A small aluminium piston, 11.5 mm across, must not touch its 12 mm anodised bore. The part that keeps them apart sits in a groove in the piston, 10 mm across at the floor and 2.5 mm wide, and has to be fitted over the piston's end by hand. It slides at up to 0.8 m/s in greased air from -20 to 80 °C. Side loads are small, because other rods guide the slide, and a separate seal holds the pressure. The need is 3,000 a year.

Acetal slides well on a greased anodised bore and springs back after being opened. The ring is injection moulded, with one end face as the parting plane, so it needs no side action.

It is 10 mm inside, 11.8 mm outside and 2.3 mm wide. That leaves 0.1 mm to the bore all round, while the piston itself stays 0.25 mm away, so the ring touches first. In the groove it has 0.2 mm of side play.

A gap of 1.2 mm lets it open over the 11.5 mm piston. Its wall is 0.9 mm, so the mean bending strain is 0.45 x (1/5.45 - 1/6.2) = 1%, which acetal recovers from. The gap also takes up the ring's growth when warm, about 0.2 mm for 60 °C. Air may pass through it, since the ring doesn't seal.

The model, in FreeCAD:

```python
"""Guide ring."""

import FreeCAD as App
import Part
from FreeCAD import Vector

BORE = 12
GUIDE_GROOVE = 10
GUIDE_RING_D, GUIDE_RING_W, GUIDE_RING_GAP = 11.8, 2.3, 1.2


ring = Part.makeCylinder(GUIDE_RING_D / 2, GUIDE_RING_W)
ring = ring.cut(Part.makeCylinder(GUIDE_GROOVE / 2, GUIDE_RING_W))
gap = Part.makeBox(BORE / 2, GUIDE_RING_GAP, 2 * GUIDE_RING_W, Vector(BORE / 4, -GUIDE_RING_GAP / 2, -GUIDE_RING_W / 2))
ring = ring.cut(gap)

result = ring
Part.show(result)
```
